We need the cross member behind the battery on a rail trolley's welded aluminium frame; 10 a year. Datum: the underside of the 3 mm deck, on the trolley's centreline.

- It spans 904 mm between two side members, which reach from 9 mm above the datum to 51 mm below it.
- The deck's rear edge and a shelf's front edge meet on top of it, along its middle. Both are welded down.
- Two bearers, 30 wide and 60 high, butt on its front face 35 mm either side of centre.
- A battery hold-down lies on its rear face, with two removable M6 screws 368 and 402 mm right of centre, 30 mm down. The hold-down's lower edge is 15 mm below the screws. A jolt lifts it with 100 N, 42 mm in front of the face.
- Worst load: 360 N at mid-span.
- A radar housing rises to 75 mm below the datum.

It works outdoors.

This is a short beam with two threads in one face, so I saw it from 6063 box tube, 30 × 60 × 2. The 30 mm width gives deck and shelf 15 mm each to be welded on. The 60 mm height matches the bearers and stays 15 mm clear of the radar housing.

At mid-span the moment is 360 × 904/4 = 81 N m. With the vent hole taken off, the section has about 5,000 mm³, so the stress is 16 MPa, low enough for welded 6063.

A 2 mm wall is too thin to tap for M6, and the inside can't be reached once the ends are welded. Two 9 mm holes at mid-height of the rear wall therefore take blind rivet nuts. The jolt puts 100 × 42/15 = 280 N on the pair, 140 N each.

The tube hangs 9 mm below the side members, so each end stays open there by 7 mm above the bottom wall, and hot gas gets out during welding. Rain can get in the same way; a 4 mm hole in the bottom wall at mid-length lets out water that gathers between the ends.

The part in CadQuery (millimetres):

```python
"""Battery cross tube. It is built along z, from its left end at z = 0; y is up and x points to the front.
The deck's underside is y = 30, and the trolley's centreline is z = 452."""

import cadquery as cq

SIDES = (-1, 1)
RIVET_NUT = {5: (7, 12), 6: (9, 15)}  # hole, length; they grip 0.5 to 3 mm
HALF_W = 485
PLATE = 3
TUBE_W, TUBE_H, TUBE_WALL = 30, 60, 2
INNER_Y = HALF_W - PLATE - TUBE_W
DECK_Z = 376
BEAM_Z = DECK_Z - PLATE
VENT_D = 4
HOLD_Y = 385
HOLD_SCREW_Z = 343
HOLD_PITCH = 34


def box_tube(w, h, wall, length):
    """A length of rectangular tube along z, from z = 0."""
    return cq.Workplane("XY").rect(w, h).rect(w - 2 * wall, h - 2 * wall).extrude(length)


HOLD_SCREW_Y = [HOLD_Y + s * HOLD_PITCH / 2 for s in SIDES]

screw_holes = (
    cq.Workplane("YZ", origin=(0, 0, INNER_Y))
    .pushPoints([(HOLD_SCREW_Z - BEAM_Z + TUBE_H / 2, y) for y in HOLD_SCREW_Y])
    .circle(RIVET_NUT[6][0] / 2)
    .extrude(-TUBE_W)
)
vent = cq.Workplane("XZ", origin=(0, 0, INNER_Y)).circle(VENT_D / 2).extrude(TUBE_H)

result = box_tube(TUBE_W, TUBE_H, TUBE_WALL, 2 * INNER_Y).cut(screw_holes).cut(vent)
```
